In each of a camera rover's two electronics boxes, a carrier slides in from the side and holds a 60 × 80 mm circuit board 4 mm above its underside, on standoffs for 4.2 mm holes at x ±25.5, y ±35.5 from the carrier's centre, with a fifth at (9, 0) in one box. Small modules up to 30 mm wide lie beyond the board's ends, centred near y ±59; two screws come up through the box floor at (−5, ±36), leads of up to 3 mm rise from below at x 21 to 25.5, y ±42, and in the other box four motor drivers at x −22, y −26 to 0 shed about 0.4 W each downward through a soft pad of 10 × 33 mm. At the carrier's level the box leaves 71.5 × 152 mm, from its inner wall at x −37.5 to a sensor's pocket at x +34, and 80 carriers are needed a year.

One pattern serves both boxes, so 80 identical sheets are cut instead of two sets of 40. The sled is 1 mm 5052, laser-cut and left bare: stiff enough for light boards, and able to spread the drivers' heat, which a plastic tray would not do.

It measures 63 × 148 mm, which leaves room to slide it in and lets the side modules lie flat beyond the board. All standoffs and the two clinch nuts press into 4.2 mm holes. With the nuts fixed in the sheet, the screws from below need no second hand inside the box.

Two windows, 17 and 9 mm wide and 56 mm long, take out weight. The strip between them keeps the fifth standoff. The first window starts at x −14, so the pad, which ends at x −17, lies wholly on metal. Two slots of 15 × 4.5 mm let the leads up beside the board.

Pressed-in standoffs of this size want about 6 mm from centre to edge, or the edge bulges and the grip suffers. The strip between the windows is therefore 12 mm wide; at 10 mm the fifth standoff would have only 5 mm to each window. The two standoffs beside the slots have 4.25 mm, and no slot could give them 6 mm: a 3 mm lead at x 25.5 itself comes within 5 mm of the standoff's centre. So a snug steel key, no thicker than the sheet, fills each slot and backs its edge while the standoff beside it is pressed in.

CAD program (FreeCAD, mm):

```python
"""Board sled."""

import FreeCAD as App
import Part
from FreeCAD import Vector

SKIN_T = 1
SOCKET_Y = 42
SLED_SCREWS = [(-5, -36), (-5, 36)]
BOARD_HOLES = [(x, y) for x in (-25.5, 25.5) for y in (-35.5, 35.5)]
CARRIER_HOLES, SLED_WINDOWS = [*BOARD_HOLES, (9, 0)], [(-14, 3), (15, 24)]  # the board in one of the boxes has a fifth standoff, which wants 6 from its centre to each window
SLED_SLOT_X = 20  # a steel key fills each slot while the standoff beside it is pressed in
CLINCH_HOLE = 4.2


def both(half):
    return -half, half


def rounded_plate(width, length, radius, x=0):
    """A plate centred on (x, 0), with its upright edges rounded."""
    box = Part.makeBox(width, length, SKIN_T, Vector(x - width / 2, -length / 2, 0))
    upright = [e for e in box.Edges if e.BoundBox.ZLength > SKIN_T / 2]
    return box.makeFillet(radius, upright)


def slot(length, width, x, y):
    """A slot along x, centred on (x, y), with round ends."""
    r = width / 2
    left, right = x - length / 2 + r, x + length / 2 - r
    wire = Part.Wire([
        Part.LineSegment(Vector(left, y - r, 0), Vector(right, y - r, 0)).toShape(),
        Part.Arc(Vector(right, y - r, 0), Vector(right + r, y, 0), Vector(right, y + r, 0)).toShape(),
        Part.LineSegment(Vector(right, y + r, 0), Vector(left, y + r, 0)).toShape(),
        Part.Arc(Vector(left, y + r, 0), Vector(left - r, y, 0), Vector(left, y - r, 0)).toShape(),
    ])
    return Part.Face(wire).extrude(Vector(0, 0, SKIN_T))


def board_sled():
    """Carries a box's boards, and slides in from the side."""
    sled = rounded_plate(63, 148, 4)
    for x, y in [*CARRIER_HOLES, *SLED_SCREWS]:
        sled = sled.cut(Part.makeCylinder(CLINCH_HOLE / 2, SKIN_T, Vector(x, y, 0)))
    for low, high in SLED_WINDOWS:
        sled = sled.cut(rounded_plate(high - low, 56, 4, (low + high) / 2))
    for y in both(SOCKET_Y):
        sled = sled.cut(slot(15, 4.5, SLED_SLOT_X, y))
    return sled


result = board_sled()
Part.show(result)
```
